Closes the end of a conveyor's side trough and, at the conveyor's far end, holds its end plate.

- Datum: inner bottom corner of the trough, at its outer wall.
- The trough is bent from 3 mm stainless sheet with 3 mm inside radii. It is 66 mm wide inside; the outer wall is 137 mm high and the inner one lower.
- End plate: 3 mm sheet, held by two M6 screws, 17 mm from the outer wall, 22 and 109 mm up. They are driven from outside, and on one side the trough behind is full of chains.
- Load: a 20 kg carton running against the end plate.
- The same piece should fit all four corners of the conveyor, 1200 a year.

Nobody can hold a nut behind the end plate, so the lug carries the threads itself. At 6 mm thickness an M6 has six full turns, which a 3 mm sheet would not give.

The outline is 65 x 137 mm, leaving 1 mm beside the inner wall so that it drops in easily before welding. Its two lower corners are cut off by 4 mm to clear the trough's bends.

It is 304 like the trough, so the weld does not rust. The flat blank is laser-cut, tapped through and tumbled. Being flat and tapped right through, it can be turned over, so one piece serves left and right, front and back.

The part in CadQuery (millimetres):

```python
"""End lug. Closes an end of a side's trough.

x runs across the conveyor from its middle, y up from the floor, z through the thickness.
The brief's datum, the trough's inner bottom corner, lies at x = -269, y = 543.
"""

import cadquery as cq

CONV_HALF = 272
CONV_Z0 = 540
CONV_Z1 = 680
CONV_T = 3
CONV_FLANGE = 72
END_LUG_T = 6

CONV_INSIDE = CONV_HALF - CONV_T
END_SCREWS = [(-(CONV_HALF - 20), z) for z in (CONV_Z0 + 25, CONV_Z1 - 28)]
LIP_Y = CONV_FLANGE - CONV_HALF

(y0, y1), z = (-CONV_INSIDE, LIP_Y - CONV_T - 1), CONV_Z0 + CONV_T

result = (
    cq.Workplane("XY", origin=(y0, z, 0))
    .box(y1 - y0, CONV_Z1 - z, END_LUG_T, centered=False)
    .edges("|Z and <Y")
    .chamfer(4)
    # M6 tapped through; threads are plain, at the major diameter.
    .faces(">Z")
    .workplane(origin=(0, 0, 0))
    .pushPoints(END_SCREWS)
    .hole(6)
)
```
